In a welding wire feeder, one motor shaft drives two wire rolls at its own speed. This is the gear on the motor shaft.

All heights are measured from the shaft's shoulder.
- Shaft: 14 mm diameter, ending at 7.8 mm. Its key is 5 mm wide and its top is 9 mm from the axis. An M6 screw with an 18 mm washer closes the end and must clamp the gear.
- Two mating gears, each with its axis 40.5 mm away: module 1.5, 27 teeth, 20 degree pressure angle, from 0 to 8 mm.
- On top of each mating gear sits a wire roll, 40 mm across, from 8 mm upward. The gear must not rub on it.
- Torque: 15 N m in steady running, 30 N m at most, shared by the two meshes.
- Speed: 26 rpm. Greased, but near flux dust.
- 300 needed a year.

Equal speed at 40.5 mm with module 1.5 means 27 teeth here too. That gives a tip diameter of 43.5 mm, and so a conflict: tip radius and roll radius add up to 41.75 mm, so the teeth reach 1.25 mm under the rolls. I therefore end the teeth at 7 mm, which leaves 1 mm below each roll.

The gear must still be clamped by the washer, so a hub 30 mm across goes on to 8 mm, 0.2 mm above the shaft's end. It clears the rolls by 5.5 mm.

At 30 N m each mesh carries 740 N, about 200 MPa at the tooth roots over 7 mm of width. C45 takes that. Hardening is for the flanks, which abrasive dust would otherwise wear. The gear is turned, broached for the key and hobbed; after hardening the bore is ground, so that the teeth run true.

The part in CadQuery (millimetres):

```python
"""Drive gear."""

import math
import cadquery as cq

BACKLASH = 0.15
FEED_MODULE, FEED_TEETH, FEED_GEAR_W, FEED_SHAFT_D = 1.5, 27, 8, 14
DRIVE_TEETH_W, DRIVE_HUB_D = 7, 30


def polar(r, angle):
    return r * math.cos(math.radians(angle)), r * math.sin(math.radians(angle))


def involute(module, teeth):
    """A 20 degree spur gear with a tooth on +x."""
    pitch = module * teeth / 2
    base, root, tip = pitch * math.cos(math.radians(20)), pitch - 1.25 * module, pitch + module
    roll = lambda r: math.tan(math.acos(base / r)) - math.acos(base / r)
    half = lambda r: math.degrees((math.pi * module - 2 * BACKLASH) / 4 / pitch + roll(pitch) - roll(max(r, base)))
    foot = root + 0.3 * module
    radii = [foot + (tip - foot) * k / 6 for k in range(7)]
    heel = half(foot) + math.degrees(0.22 * module / root)
    profile = cq.Workplane("XY").moveTo(*polar(root, -heel))
    for k in range(teeth):
        a = 360 * k / teeth
        profile = (
            profile.lineTo(*polar(foot, a - half(foot)))
            .spline([polar(r, a - half(r)) for r in radii[1:]], includeCurrent=True)
            .threePointArc(polar(tip, a), polar(tip, a + half(tip)))
            .spline([polar(r, a + half(r)) for r in radii[-2::-1]], includeCurrent=True)
            .lineTo(*polar(root, a + heel))
            .threePointArc(polar(root, a + 180 / teeth), polar(root, a + 360 / teeth - heel))
        )
    return profile.close()


hub = cq.Workplane("XY").circle(DRIVE_HUB_D / 2).extrude(FEED_GEAR_W)

# DIN 6885 keyway
keyway = cq.Workplane("XY").box(FEED_SHAFT_D / 2 + 2.3, 5, FEED_GEAR_W, centered=(False, True, False))

result = (
    involute(FEED_MODULE, FEED_TEETH)
    .extrude(DRIVE_TEETH_W)
    .union(hub)
    .faces(">Z")
    .workplane(origin=(0, 0, 0))
    .hole(FEED_SHAFT_D)
    # lead-in of the bore
    .edges(cq.selectors.NearestToPointSelector((0, 0, 0)))
    .chamfer(0.4)
    .cut(keyway)
)
```
